In the joints of a rover's arm, a 20 mm shaft carries a worm wheel, two 6904 bearings (20 x 37 x 9) and the hubs of the next link, all drawn together by screws in the shaft's ends. In ten places a year, 2.0 mm must be kept between a bearing's inner ring and the wheel or hub beside it. The inner ring is about 25.4 mm across its shoulder; seal and outer ring stand still and must not be touched. The bores of wheel and hubs have 0.4 mm chamfers and two opposite keyways, 6 mm wide, which reach 12.8 mm from the axis. The joint is greased and turns slowly.

This is a ring whose thickness passes straight into the joint's stack, so its two faces matter most. It is turned and bored from bar, and the parted side is faced afterwards, so that both sides are flat and parallel at 2 mm.

The outside of 25 mm stays just within the inner ring's 25.4 mm shoulder. It uses nearly all of that face and keeps clear of the seal. The bore of 20.1 slips over the shaft.

Between 20.1 and 25 mm the ring has 174 mm² of face. The chamfer and the two keyways of a wheel or hub leave about 125 mm² of it in contact. Even 5 kN from an end screw presses there with only 40 MPa, so the ring won't set and loosen the stack. Stainless 303 cuts cleanly at this size and doesn't rust if the grease dries out.

The model, in FreeCAD:

```python
"""Shaft spacer."""

import FreeCAD as App
import Part
from FreeCAD import Vector

BEARINGS = {"688": (8, 16, 5), "6804": (20, 32, 7), "6805": (25, 37, 7), "6904": (20, 37, 9), "6903": (17, 30, 7), "6907": (35, 55, 10), "6813": (65, 85, 10)}
CASE_HALF = 22
WHEEL_HALF = 11
SEAT_Y = CASE_HALF - BEARINGS["6904"][2]
SHAFT_D = 20
SPACER_D, SPACER_T = 25, SEAT_Y - WHEEL_HALF

outside = Part.makeCylinder(SPACER_D / 2, SPACER_T)
bore = Part.makeCylinder((SHAFT_D + 0.1) / 2, SPACER_T)

result = outside.cut(bore)
Part.show(result)
```
